A rotary union under the robot's wrist passes air and signals to the turning tool. Its outer ring must not turn, so tie it to the wrist housing. Datum: the tool's vertical axis, and the housing's underside.

The underside has two M6 threads, 124 mm out from the axis and 26 mm apart. The union's ring has an upright flat 150 mm out, facing away from the axis, with two M6 threads 87 mm below the underside, again 26 mm apart. Up to a radius of 105 mm the space is taken by the reducer's flange.

The same part has to guide a 6 mm gauge pin toward the axis, 44.5 mm below the underside and midway between the screws; that sets the tool's zero. Seal drag and hose pull come to 20 Nm at most. It gets wet and dusty. 600 a year.

Both screw faces are flat and square to each other, so an angle of 3 mm DC01 with one bend does it, laser-cut and zinc-plated.

20 Nm at 150 mm are 133 N, sideways. The leg is 50 mm wide and takes that force in its stiff direction: 133 × 87 mm on 1,250 mm³ is about 9 MPa. Past the bend the same moment twists the foot, and that is the weaker place: 3 × 11,600 Nmm on 50 × 3² mm³ is about 77 MPa of shear, if the foot bears it alone. The softest DC01, with a yield point of 140 MPa, gives way in shear at 81 MPa, so the foot holds, but barely. The union's two screws keep the leg upright and relieve it.

The foot starts 112 mm from the axis, 7 mm clear of the reducer's flange. The bend puts the leg's inner face at 150 mm, flat on the union. All four screw holes are 6.6 mm, and their play takes up the bend's tolerance.

The gauge hole cannot have such play. It is reamed to 6 mm in a jig after bending, so its height does not depend on how the sheet stretched. The foot's play can still shift it sideways by 0.3 mm, and lets the arm skew until the union's screws stop it, which adds 0.1 mm. Together that is 0.4 mm, or 0.16° of tool turn.

The part in CadQuery (millimetres):

```python
"""Torque arm."""

import cadquery as cq

TOOL_Z = -251.5
CLEAR = {3: 3.4, 4: 4.5, 5: 5.5, 6: 6.6, 8: 9, 10: 11, 12: 13.5, 16: 17.5, 24: 26}
FLANGE_Z, FLANGE_T = 10, 22
WRIST_SYNC_PIN = 6
SHEET_T = 3
WRIST_SEAT = TOOL_Z + 25 + FLANGE_Z + FLANGE_T
TORQUE_X = 150
DISC_T = 25
STATOR_TOP = -8
STATOR_LOW = -52


def torque_arm():
    """x = 0 on the tool's axis, z = 0 on the housing's underside; z counts downward, so the leg points to +z."""
    start = TORQUE_X - SHEET_T
    outside = TORQUE_X + SHEET_T
    eye = WRIST_SEAT - TOOL_Z - (STATOR_TOP + STATOR_LOW) / 2
    tip = eye + 14
    gauge = WRIST_SEAT - TOOL_Z - DISC_T / 2
    bracket = (
        cq.Workplane("XZ")
        .moveTo(TORQUE_X - 38, 0)
        .lineTo(start, 0)
        .tangentArcPoint((outside, 2 * SHEET_T), relative=False)
        .lineTo(outside, tip)
        .lineTo(TORQUE_X, tip)
        .lineTo(TORQUE_X, 2 * SHEET_T)
        .tangentArcPoint((start, SHEET_T), relative=False)
        .lineTo(TORQUE_X - 38, SHEET_T)
        .close()
        .extrude(25, both=True)
        .edges("(|Z and <X) or (|X and >Z)")
        .fillet(6)
    )
    torque_screws = (
        cq.Workplane("XY", origin=(0, 0, -SHEET_T))
        .pushPoints([(TORQUE_X - 26, -13), (TORQUE_X - 26, 13)])
        .circle(CLEAR[6] / 2)
        .extrude(3 * SHEET_T)
    )
    stator_screws = (
        cq.Workplane("YZ", origin=(start, 0, 0))
        .pushPoints([(-13, eye), (13, eye)])
        .circle(CLEAR[6] / 2)
        .extrude(3 * SHEET_T)
    )
    gauge_hole = (
        cq.Workplane("YZ", origin=(start, 0, gauge))
        .circle(WRIST_SYNC_PIN / 2)
        .extrude(3 * SHEET_T)
    )
    return bracket.cut(torque_screws).cut(stator_screws).cut(gauge_hole)


result = torque_arm()
```
